A flat motor of 90 mm diameter and 0.6 kg drives a belt, and this part holds it under a 6 mm drive plate and lets it slide 8 mm each way along x to tension the belt. The motor stands up through an opening in the drive plate that is 92 mm wide in y. Its shaft points down. Take the shaft's axis and the drive plate's underside as datum. The motor's face lies at that height and has three M5 threads, 8 mm deep, on a 60 mm circle. A pulley 31 mm across reaches up to 3.5 mm below the datum, and the belt's upper edge runs at 6 mm below. M5 screws come down through 5.5 mm slots in the drive plate, centred at (±25, ±56), and must be tightened from above. The drive is dry and warm. 600 a year are needed.

Only 6 mm lie between the drive plate and the belt, so the slide is a flat 4 mm plate with nothing standing out below. It is mild steel, laser-cut, drilled and zinc-plated. Steel gives usable threads in 4 mm.

The plate is 100 x 130 mm with 8 mm corners. The 130 mm spans the 92 mm opening and leaves 19 mm bearing on the drive plate at each side.

Four holes at (±25, ±56) are tapped M5, so the clamping screws need no nuts that a hand would have to reach from below. The three motor screws are countersunk from below. Their heads stay flush, and the belt passes 2 mm under them. The middle hole is 34 mm, because the pulley's top reaches 0.5 mm into the plate and needs room to turn.

The model, in OpenSCAD:

```openscad
// Motor plate. Slides under the drive plate to tension the belt, and is clamped from above.
// The origin is on the shaft's axis, with z up. z = 0 is this plate's underside; the drive plate's underside is at z = 4.

$fn = 96;
eps = 0.01;

MOTOR_PLATE = [100, 130, 4];
SLIDE_SCREWS = [for (x = [-25, 25], y = [-56, 56]) [x, y]];
MOTOR_PCD = 60;
MOTOR_SINK = 11.3;  // countersink for ISO 10642 M5

function polar(r, angle) = [r * cos(angle), r * sin(angle)];

function bolt_circle(d) = [for (a = [90, 210, 330]) polar(d / 2, a)];

module holes(d, points) {
    for (q = points)
        translate([q[0], q[1], -eps])
            cylinder(d = d, h = MOTOR_PLATE[2] + 2 * eps);
}

// Through holes with a 90 degree countersink in the underside.
module sunk(places, d, head) {
    holes(d, places);
    for (q = places)
        translate([q[0], q[1], -eps])
            cylinder(r1 = head / 2 + eps, r2 = d / 2, h = (head - d) / 2 + eps);
}

// A rectangle with corners of radius r.
module outline(size, r) {
    offset(r = r)
        square([size[0] - 2 * r, size[1] - 2 * r], center = true);
}

difference() {
    linear_extrude(height = MOTOR_PLATE[2])
        outline(MOTOR_PLATE, r = 8);
    holes(34, [[0, 0]]);
    holes(5, SLIDE_SCREWS);
    sunk(bolt_circle(MOTOR_PCD), 5.5, MOTOR_SINK);
}
```
